A furnace's ceramic chamber, about 13 kg with its heater, lies on a row of three identical supports. The chamber runs at up to 1000 °C and is drawn forward over them whenever the heater is changed.

- Below: a flat slab of soft insulation, which is the datum for height.
- Above: the chamber's flat underside, 65 mm up. It is 256 mm wide with rounded edges, so 232 mm of it is flat.
- Row: three supports, one behind another, fill 312 mm of depth. The chamber covers at least 92 mm of each.
- Sides: soft packing leaves 256 mm of width.
- Load: the chamber, a 50 N charge and about 370 N from packing above make 550 N. With the charge over one support, that one takes about 225 N.
- The top must not tear or sink as the chamber slides, and the support must also slow the heat going down.
- Quantity: 10,800 a year, three to a furnace.

A heavy box slides over this support, which rules out soft fibre: it would drag and tear. Dense brick would slide well but let more heat down. Light insulating firebrick does both jobs. The pressure is low, at 225 N / (232 × 92 mm) = 0.011 MPa.

The shape is a plain block, so it is sawn from stock brick with no mould or machining.

- Height is 65 mm, which puts the chamber at its level.
- Depth is 104 mm, so that three fill the 312 mm row without a gap for the chamber's edge to catch in.
- Width is 250 mm. That carries the whole 232 mm flat of the underside and leaves 3 mm a side to the packing.

There are no grooves or locating features, since the lining round the row keeps the blocks in place.

The part in build123d (millimetres):

```python
"""Brick."""

from build123d import *

MUFFLE_Y = 45
MUFFLE_L = 300
MUFFLE_END = MUFFLE_Y + MUFFLE_L
BRICK_L, BRICK_H, BRICKS = 250, 65, 3  # light bricks 250 x 104 x 65
LINING_Y = 33
TUNNEL_L = MUFFLE_END - LINING_Y
BRICK_W = TUNNEL_L / BRICKS


def block(w, h, start, end, mode=Mode.ADD):
    """A square feature along z."""
    with Locations((0, 0, (start + end) / 2)):
        Box(w, h, abs(end - start), mode=mode)


w = BRICK_L
d = BRICK_W
h = BRICK_H

with BuildPart() as board:
    block(w, d, 0, h)

result = board.part
```
